- Screen of a pool robot's filter. Water rises through it at about 75 L/min, and sand from 0.2 mm must stay below.
- Datum: pump axis.
- It belongs in the middle of a PP frame's 2.5 mm floor. The frame's outline is a circle of 144.5 mm radius, flattened to 135 mm on x and 140 mm on y.
- Four bays cut into that outline: 25.4 mm radius, centred 121 mm out on the axes, flaring outward by 20° a side.
- The frame's central hole has a radius of 61.4 mm. Its windows begin at 70 mm and end 7.7 mm or more inside the outline.
- Eight spokes, 6 mm wide, on axes and diagonals.
- Rinsed by hand in chlorinated water.
- 60,000 a year.

Woven polyester with 180 µm openings stops 0.2 mm grains and stands chlorine and rinsing. Cloth 0.3 mm thick cuts cleanly on a steel-rule die, with outline and holes at one stroke.

Glue or a clamped edge would leave somewhere for sand to creep past, so the PP frame is to be moulded round the cloth. The outline therefore stays 4 mm inside the frame's own, and plastic closes round the edge. It still reaches at least 3.7 mm past the windows. The central hole has a radius of 65 mm, which gives 5 mm of grip there.

Under the spokes the cloth would split the plastic into two layers. Twenty holes of 3 mm let them join through it: four along each diagonal, at 78, 95, 112 and 129 mm radius, and one on each axis at 78 mm. In a 6 mm spoke each hole leaves 1.5 mm of cloth covered on either side.

CAD program (CadQuery, mm):

```python
"""Filter mesh."""

from math import cos, hypot, radians, sin, tan
import cadquery as cq

AXES, DIAGONALS = (0, 90, 180, 270), (45, 135, 225, 315)
PLAN_R, PLAN_X, PLAN_Y, FLAT_R = 152.5, 143, 148, 400
CASTOR_AT = 121
BAY_FLARE = 20
FILTER_INSET = 8
FILTER_BAY_R = 25.4
FILTER_CORNER_R = 5
FILTER_COLLAR_R = 64
MESH_T, MESH_INSET, MESH_HOLE_D, MESH_HOLE_RADII = 0.3, 4, 3, (78, 95, 112, 129)  # the spokes run through the mesh's holes


def polar(radius, angle):
    return radius * cos(radians(angle)), radius * sin(radians(angle))


def plan(inset, blend):
    """The robot's outline, seen from above and set in by inset."""
    outline = cq.Workplane("XY").circle(PLAN_R - inset).extrude(MESH_T)
    for angle, reach in zip(AXES, (PLAN_X, PLAN_Y) * 2):
        flat = cq.Workplane("XY").center(*polar(reach - FLAT_R, angle)).circle(FLAT_R - inset).extrude(MESH_T)
        outline = outline.intersect(flat)
    corners = outline.edges("|Z").filter(lambda e: min(abs(e.Center().x), abs(e.Center().y)) > 1)
    return corners.fillet(blend - inset)


def bay(radius, at=CASTOR_AT):
    """A castor's bay on +x: round at its inner end, flaring toward the rim."""
    x, y = polar(radius, 90 + BAY_FLARE)
    out = PLAN_R + 10
    wide = y + (out - at - x) * tan(radians(BAY_FLARE))
    return (
        cq.Workplane("XY")
        .moveTo(at + x, y)
        .threePointArc((at - radius, 0), (at + x, -y))
        .lineTo(out, -wide)
        .lineTo(out, wide)
        .close()
        .extrude(MESH_T)
    )


def filter_plan(inset):
    """The outline of the filter, set in by inset, leaving the four castor bays free."""
    outline = plan(FILTER_INSET + inset, 25)
    for angle in AXES:
        outline = outline.cut(bay(FILTER_BAY_R + inset).rotate((0, 0, 0), (0, 0, 1), angle))
    # the outer ends of the bays' flanks
    corners = outline.edges("|Z").filter(
        lambda e: min(abs(e.Center().x), abs(e.Center().y)) < 40 and hypot(e.Center().x, e.Center().y) > CASTOR_AT
    )
    return corners.fillet(FILTER_CORNER_R - inset)


def make_filter_mesh():
    holes = [polar(MESH_HOLE_RADII[0], angle) for angle in AXES]
    holes += [polar(radius, angle) for radius in MESH_HOLE_RADII for angle in DIAGONALS]
    return (
        filter_plan(MESH_INSET)
        .faces(">Z")
        .workplane(origin=(0, 0, 0))
        .hole(2 * (FILTER_COLLAR_R + 1))
        .pushPoints(holes)
        .hole(MESH_HOLE_D)
    )


result = make_filter_mesh()
```
